A 6.5 kg battery slides into a drone's bay from the tail, and this part ends its travel at the front. Distances are forward from the pack's front face; heights are from the bay's floor.

- Two foam pads, 30 × 20 mm, cushion the pack. They are stuck to this part, 38 mm to each side of the middle, centred 14.5 mm high. Squeezed, they fill 4.5 mm.
- Floor: 1.5 mm aluminium, with M3 clearance holes 13.5 mm ahead, 40 mm to each side.
- The pack's underside is 3 mm above the floor.
- Battery guides leave 120 mm between them, and the front panel stands 22 mm ahead.
- If the drone noses over, the pack pushes with 200 N.
- 300 a year.

An upright face and a foot for screws make an angle, and angle can be bought. I saw 110 mm from 6063-T6 profile and drill two 3.4 mm holes in a jig, which needs no tooling at 300 a year. That length carries both pads and leaves 5 mm to each guide.

The foot points forward, away from the pack. Under the pack there are only 3 mm, and a 2 mm foot with a screw head on it would catch. Forward is also the way the load pushes, so the foot's toe props the wall.

The upright is 25 mm high and backs the pads over their full 20 mm. With 200 N at 14.5 mm, the 2 mm wall bends at about 34 MPa. Prying on the toe, 15 mm out, pulls each M3 screw with some 240 N. The foot ends about 3 mm short of the front panel.

The model, in CadQuery:

```python
"""Battery stop. y runs forward from the face that takes the pads, 4.5 mm ahead of the pack's front face; z = 0 is the bay's floor."""

import cadquery as cq

M3_CLEAR = 3.4


def pair(x, y):
    return [(x, y), (-x, y)]


STOP = (15, 25, 2)
STOP_L = 110
STOP_SCREWS = pair(40, 9)

foot, height, wall = STOP
stop = (
    cq.Workplane("YZ")
    .polyline([(0, 0), (foot, 0), (foot, wall), (wall, wall), (wall, height), (0, height)])
    .close()
    .extrude(STOP_L / 2, both=True)
)
screws = cq.Workplane("XY").pushPoints(STOP_SCREWS).circle(M3_CLEAR / 2).extrude(wall)

result = stop.cut(screws)
```
